- Shows the rating on top of a small servo for a toy truck.
- Goes into a flat, framed recess in a glass-filled PBT cover: 7.4 x 12.5 mm, square corners, 0.3 mm deep.
- Must lie below the frame's rim, so that fingers and grit do not catch its edge.
- Stuck on by hand as one of the last steps; dry dust, some grease on the hands.
- 200,000 a year, at toy prices.

Grease and handling rule out plain paper, so the label is self-adhesive polyester film, cut on the roll with a rotary label die. That is quick and cheap for a flat part in this number, and holds the size to about 0.1 mm. A steel-rule die, good to some 0.25 mm, could cut the label wider than its recess.

At 7.2 x 12.3 mm it leaves 0.1 mm to the frame on every side, enough to place it by hand while the frame still squares it up. The film is 0.1 mm thick and so lies 0.2 mm below the rim. Corners of 0.8 mm radius keep clear of the recess's square corners and give no sharp point that could lift.

CAD program (FreeCAD, mm):

```python
"""Label."""

import math

import FreeCAD as App
import Part
from FreeCAD import Vector

LABEL = (7.2, 12.3)
LABEL_THICK = 0.1
LABEL_CORNER = 0.8

x, y = LABEL[0] / 2, LABEL[1] / 2
r = LABEL_CORNER
m = r * (1 - math.sqrt(0.5))  # from the sides to the middle of a corner arc

outline = Part.Wire([
    Part.LineSegment(Vector(-x + r, -y, 0), Vector(x - r, -y, 0)).toShape(),
    Part.Arc(Vector(x - r, -y, 0), Vector(x - m, -y + m, 0), Vector(x, -y + r, 0)).toShape(),
    Part.LineSegment(Vector(x, -y + r, 0), Vector(x, y - r, 0)).toShape(),
    Part.Arc(Vector(x, y - r, 0), Vector(x - m, y - m, 0), Vector(x - r, y, 0)).toShape(),
    Part.LineSegment(Vector(x - r, y, 0), Vector(-x + r, y, 0)).toShape(),
    Part.Arc(Vector(-x + r, y, 0), Vector(-x + m, y - m, 0), Vector(-x, y - r, 0)).toShape(),
    Part.LineSegment(Vector(-x, y - r, 0), Vector(-x, -y + r, 0)).toShape(),
    Part.Arc(Vector(-x, -y + r, 0), Vector(-x + m, -y + m, 0), Vector(-x + r, -y, 0)).toShape(),
])
label = Part.Face(outline).extrude(Vector(0, 0, LABEL_THICK))

result = label
Part.show(result)
```
